Four lifting points let a workshop hoist or several people lift an empty 160 kg cart. Design one of them.

- It stands on a flat deck, along the edge, and is held by two M10 screws 309.2 mm apart.
- The screws are 32 mm from the deck's edge. The handle must not overhang that edge, nor reach more than 30 mm inward of the screws, towards the load area.
- A gloved hand or a 50 mm sling must pass under it.
- Design load: 420 N upwards in the middle of the grip.
- No sharp corners at the feet, and no coating that slings can rub off.
- Quantity: 200 a year.

A bent strap does this in one piece, with no weld of its own. I take 304 strip, 52 x 4.76 mm, laser cut and bent four times with a 6 mm inner radius. Brushed stainless has no coating to wear through.

Treated as a simple beam between its legs, the grip sees 420 x 259 / 4 = 27 N m. With its edges rounded, its section modulus is 191 mm³, so the stress is 143 MPa, below 304's yield of about 205 MPa. A 3 mm strip would reach about 350 MPa and bend.

The 420 N is a quarter of the cart's weight and a little more. On a hoist's four slings, though, the stiff cart can hang from two opposite handles, at 160 x 9.81 / 2 = 785 N each. The simple beam would then see 267 MPa and yield, but that sum leaves out the legs. With its feet screwed down tight the strap works as a frame, and the middle of the grip sees about 37 mm times the load: 29 N m, or 152 MPa. That holds, as long as the slings pull straight up. On a single hook they would lean inwards, so they must hang from a spreader frame that keeps them upright.

The handle is 264 mm long and 80 mm high, which leaves 75 mm under the grip. Its feet turn outwards to 340 mm overall, so both screws are reached straight from above. The 52 mm width stays within the strip of deck allowed, and the feet's corners are rounded to 2 mm.

Left square, the grip's laser-cut long edges could cut a glove or a loaded sling. So the strip's whole outline is rounded to 2 mm on both faces, while it is still flat. This takes about 3% off the section modulus, which the stresses above allow for. A textile sling still needs a protective sleeve there.

The model, in CadQuery:

```python
"""Handle."""

import cadquery as cq

CLEAR = {3: 3.4, 4: 4.5, 5: 5.5, 6: 6.6, 8: 9, 10: 11}  # ISO 273 medium
DECK_L = 1010
TUBE_W = 50.8
END_X = (DECK_L - TUBE_W) / 2
WHEEL_X = 325
BOLT_X = END_X - WHEEL_X
HANDLE_L, HANDLE_H, HANDLE_FEET, HANDLE_W, HANDLE_T, HANDLE_R = 264, 80, 340, 52, 4.76, 6
BEND_R = 2
SIDES = (-1, 1)

foot, leg = HANDLE_FEET / 2, HANDLE_L / 2
inside, under = leg - HANDLE_T, HANDLE_H - HANDLE_T

handle = (
    cq.Workplane("XZ")
    .polyline([
        (-foot, 0), (-inside, 0), (-inside, under), (inside, under), (inside, 0), (foot, 0),
        (foot, HANDLE_T), (leg, HANDLE_T), (leg, HANDLE_H), (-leg, HANDLE_H), (-leg, HANDLE_T), (-foot, HANDLE_T),
    ])
    .close()
    .extrude(HANDLE_W / 2, both=True)
)

# inner, then outer radius of the bends
handle = (
    handle.edges("|Y")
    .filter(lambda e: abs(e.Center().x) < foot - 1 and 1 < e.Center().z < HANDLE_H - 1)
    .fillet(HANDLE_R)
)
handle = (
    handle.edges("|Y")
    .filter(lambda e: abs(e.Center().x) < foot - 1 and not 1 < e.Center().z < HANDLE_H - 1)
    .fillet(HANDLE_R + HANDLE_T)
)

# the strip's whole outline, to spare gloves and slings
handle = (
    handle.edges()
    .filter(lambda e: abs(e.Center().x) > foot - 1 or abs(e.Center().y) > HANDLE_W / 2 - 1)
    .fillet(BEND_R)
)

bolt_holes = (
    cq.Workplane("XY")
    .pushPoints([(i * BOLT_X, 0) for i in SIDES])
    .circle(CLEAR[10] / 2)
    .extrude(HANDLE_T)
)

result = handle.cut(bolt_holes)
```
